- Holds motor, gear pins and axle end on one side of a two-wheeled cat toy; a second one, turned half round about y, closes the other side. 200,000 a year.
- Datum: axle line at mid-width; z outward, y up (mm).
- Shell: bore 19.1 from about z 11.3 to 13, then 18; wider inboard, where the tubes lie; a 1.4 wide key at the bottom reaches in to radius 8.1.
- Own motor: 6 x 14 at (3.6, −5), face z 10.3, pinion 3.4 across. The other motor's back: (−3.6, −5), z 3.7, with leads.
- Steel axle: 2.4, turning, from z 11.3.
- Steel pins, 1 mm, fixed: (−1.79, −5.64) from z 12.2; (−5.68, −1.68) from z 12.9. Their gears, 8.8 across, start at z 14.2 and 15.7.
- Gear cover: 3.5 sockets to z 18.2 at radius 7.1, −20° and 128°; 1.7 x 6 screws, heads at z 19.2.
- Ballast or a board below, tops at y −2.7 and −2.55 near x 9, must not rise.
- Wheel torque: 20 mN m.

This piece sets the inner ends of all the gear axes on its side, so motor seat, pin holes and axle bore are formed in a single acetal moulding. Acetal also lets the axle run directly in a 2.5 mm bore.

A plate with an 18.9 mm flange sits in the shell's bore, and its step stops at the shell's lip. A slot at the bottom takes the key. Behind it, two merged tubes reach to mid-width. One grips its own motor over the front 2.4 mm with four crush ribs, each 0.05 mm tight, which forgive variation in the motor's case. The other is an open cradle for the second motor's back, with a way out for its leads.

The pin holes are 0.95 mm, a press fit, and end in floors that set the pins' depth. Raised bosses stop 0.1 mm short of each gear. Two posts enter the cover's sockets and take its screws.

A thin wing at y −2.4 lies just over the ballast on one side and the board on the other.

CAD program (CadQuery, mm):

```python
"""Drive frame. Half of the drive: it grips its own motor, and its open cradle takes the back end of the other."""

import math
import cadquery as cq

BARREL_BORE_R, BARREL_LIP_R, BARREL_LIP = 9.55, 9, 13
RIB = 0.95
DRAFT = 0.6
KEY_W, KEY_R = 1.4, 8.1  # takes the motors' reaction
PLAY, TAPER = 0.05, 0.08  # a slip fit, and the draft of a wall 7.6 deep
LEAD_IN, LEAD_ANGLE = 0.3, 30  # depth of every chamfer, and its angle in small bores
SCREW_L = 6
TIP_ROOM = 0.5
PILOT_D = 1.35
COVER_SCREW_R, COVER_SCREW_ANGLES, COVER_SEAT = 7.1, (-20, 128), 19.2
CLUSTER_WHEEL = dict(module=0.3, teeth=27, shift=-0.2, tip_r=4.42, root_r=3.64)
OUTPUT_WHEEL = dict(module=0.35, teeth=24, shift=-0.2, tip_r=4.62, root_r=3.73)
MOTOR_CENTRES, CLUSTER_CENTRES, OUTPUT_CENTRES, TIP_GAP = 5.43, 5.55, 5.92, 0.2
FIRST_Z = 14.2
SECOND_Z = 15.7
PIN_D = 1
FIRST_PIN_Z = 12.2
SECOND_PIN_Z = 12.9
AXLE_END_D = 2.4
AXLE_FROM = 11.3
AXLE_PLAY = 0.1
MOTOR_PRESS = 0.1
PIN_PRESS = 0.05
FLOAT = 0.1
WHEEL_FLOAT = 0.15
MOTOR_D, MOTOR_L, MOTOR_FACE, MOTOR_AT = 6, 14, 10.3, (3.6, -5)
MOTOR_GRIP, CRUSH_RIB_W = 2.4, 1.2
TUBE_D, CRADLE_BORE, PINION_HOLE = 8.2, 5.4, 4.2
WING_TO, WING_Z, WING_T = 9.1, -2.4, 1.1  # one frame's wing lies over the keel weight, the other's over the socket board
PLATE_FROM = 11
PLATE_TO = 14
PLATE_WEB = 1.2
AXLE_BOSS_D = 4.4
POST_D = 3.5
COVER_WALL = 1
PEDESTAL_D = 3.1
LEAD_FLARE = LEAD_IN * math.tan(math.radians(LEAD_ANGLE))
SLOPE = math.tan(math.radians(DRAFT))


def polar(radius, angle):
    return radius * math.cos(math.radians(angle)), radius * math.sin(math.radians(angle))


def bearing(start, end):
    return math.degrees(math.atan2(end[1] - start[1], end[0] - start[0]))


def ahead_of(at, centres):
    """The next gear pin clockwise round the axle, that far from the gear before it."""
    r = math.hypot(*at)
    return polar(OUTPUT_CENTRES, bearing((0, 0), at) - math.degrees(math.acos((r**2 + OUTPUT_CENTRES**2 - centres**2) / (2 * r * OUTPUT_CENTRES))))


FIRST_AT = ahead_of(MOTOR_AT, MOTOR_CENTRES)
SECOND_AT = ahead_of(FIRST_AT, CLUSTER_CENTRES)
COVER_SCREWS = [polar(COVER_SCREW_R, angle) for angle in COVER_SCREW_ANGLES]


def turned(*corners, at=(0, 0)):
    """A solid of revolution along z through corners (radius, z), its axis at that point."""
    return cq.Workplane("XZ").polyline(corners).close().revolve(360, (0, 0, 0), (0, 1, 0)).translate((*at, 0))


def post(d, tip, root, at=(0, 0)):
    """A round post or core pin along z, d across at its tip and drafted toward its root."""
    return turned((0, tip), (d / 2, tip), (d / 2 + SLOPE * abs(root - tip), root), (0, root), at=at)


def rib(x0, x1, y0, y1, tip, root):
    """A rib along z, of that outline at its tip and drafted toward its root."""
    grow = 2 * SLOPE * abs(root - tip)
    plane = cq.Plane(origin=((x0 + x1) / 2, (y0 + y1) / 2, root), xDir=(1, 0, 0), normal=(0, 0, tip - root))
    return cq.Workplane(plane).rect(abs(x1 - x0) + grow, abs(y1 - y0) + grow).extrude(abs(root - tip), taper=DRAFT)


def bore(d, z0, z1, at=(0, 0)):
    """A hole along z with a lead-in at z0."""
    return turned((0, z0), (d / 2 + LEAD_FLARE, z0), (d / 2, z0 + math.copysign(LEAD_IN, z1 - z0)), (d / 2, z1), (0, z1), at=at)


def pedestal(at, tip, root, passing_at, passing):
    """The boss on which a cluster gear ends, flattened where a neighbour's teeth pass."""
    plane = cq.Workplane("XY", origin=(0, 0, min(tip, root)))
    teeth = plane.moveTo(*passing_at).circle(passing["tip_r"] + TIP_GAP).extrude(abs(tip - root))
    return plane.moveTo(*at).circle(PEDESTAL_D / 2).extrude(abs(tip - root)).cut(teeth)


def plate_pocket():
    """Cores the frame's plate from behind, round its bosses."""
    r = BARREL_LIP_R - RIB - PLAY
    outline = (
        cq.Sketch()
        .circle(r)
        .push([(0, RIB - r)])
        .rect(3 * r, 2 * r, mode="s")
        .reset()
        .circle(AXLE_BOSS_D / 2 + 0.2, mode="s")
        .push(COVER_SCREWS)
        .circle(POST_D / 2, mode="s")
        .reset()
    )
    return cq.Workplane("XY", origin=(0, 0, PLATE_FROM)).placeSketch(outline).extrude(PLATE_TO - PLATE_FROM - PLATE_WEB)


other, back = (-MOTOR_AT[0], MOTOR_AT[1]), MOTOR_L - MOTOR_FACE
flange, spigot, step = BARREL_BORE_R - 0.1, BARREL_LIP_R - PLAY, BARREL_LIP - 0.15
loose, tight, floor = MOTOR_D / 2 + PLAY, (MOTOR_D - MOTOR_PRESS) / 2, AXLE_FROM - 2 * WHEEL_FLOAT
post_top, pilot, grip = COVER_SEAT - COVER_WALL, POST_D / 2 - PLAY, MOTOR_FACE - MOTOR_GRIP

frame = (
    post(TUBE_D, 0, PLATE_FROM, at=MOTOR_AT)
    .union(post(TUBE_D, 0, PLATE_FROM, at=other))
    .cut(rib(other[0] - TUBE_D, other[0] - 0.2, other[1] + 0.2, other[1] + TUBE_D, PLATE_FROM, 0))  # way out for the leads
    .union(rib(MOTOR_AT[0] + loose / 2, WING_TO - PLATE_FROM * SLOPE, WING_Z, WING_Z + WING_T, 0, PLATE_FROM))
    .union(turned((0, PLATE_FROM), (flange, PLATE_FROM), (flange, step), (spigot, step), (spigot, PLATE_TO), (0, PLATE_TO)))
    .cut(plate_pocket())
    .union(post(AXLE_BOSS_D, floor - RIB, PLATE_FROM))
)
for at in COVER_SCREWS:
    frame = frame.union(
        turned((0, post_top), (pilot - LEAD_IN, post_top), (pilot, post_top - LEAD_IN), (pilot + PLAY, PLATE_TO), (0, PLATE_TO), at=at)
    ).cut(post(PILOT_D - 0.1, COVER_SEAT - SCREW_L - TIP_ROOM, post_top, at=at))

frame = frame.union(pedestal(FIRST_AT, FIRST_Z - FLOAT, PLATE_TO, (0, 0), OUTPUT_WHEEL))
frame = frame.union(pedestal(SECOND_AT, SECOND_Z - FLOAT, PLATE_TO, FIRST_AT, CLUSTER_WHEEL))
for at, gear_z, pin_z in ((FIRST_AT, FIRST_Z, FIRST_PIN_Z), (SECOND_AT, SECOND_Z, SECOND_PIN_Z)):
    frame = frame.cut(bore(PIN_D - PIN_PRESS, gear_z - FLOAT, pin_z, at=at))
frame = frame.cut(bore(AXLE_END_D + AXLE_PLAY, PLATE_TO, floor))

frame = frame.cut(
    turned((0, 0), (loose + TAPER + LEAD_FLARE, 0), (loose + TAPER, LEAD_IN), (loose, grip - 0.3), (tight, grip), (tight, MOTOR_FACE), (PINION_HOLE / 2, MOTOR_FACE),
           (PINION_HOLE / 2 + PLAY, PLATE_TO), (0, PLATE_TO), at=MOTOR_AT)
)
grooves = (  # leaves four crush ribs
    cq.Sketch()
    .circle(loose)
    .rect(TUBE_D, CRUSH_RIB_W, angle=45, mode="s")
    .rect(CRUSH_RIB_W, TUBE_D, angle=45, mode="s")
)
frame = frame.cut(cq.Workplane("XY", origin=(*MOTOR_AT, grip - 0.3)).placeSketch(grooves).extrude(MOTOR_GRIP + 0.3))

frame = frame.cut(
    turned((0, 0), (loose + PLAY + LEAD_FLARE, 0), (loose + PLAY, LEAD_IN), (loose, back + FLOAT), (CRADLE_BORE / 2, back + FLOAT),
           (CRADLE_BORE / 2 - 0.12, PLATE_FROM), (0, PLATE_FROM), at=other)
)
notch = cq.Workplane("XY", origin=(0, -KEY_R + 0.1 - 1, step)).rect(KEY_W + 0.15, 2).extrude(PLATE_TO - step)  # for the shell's key
frame = frame.cut(notch)

result = frame
```
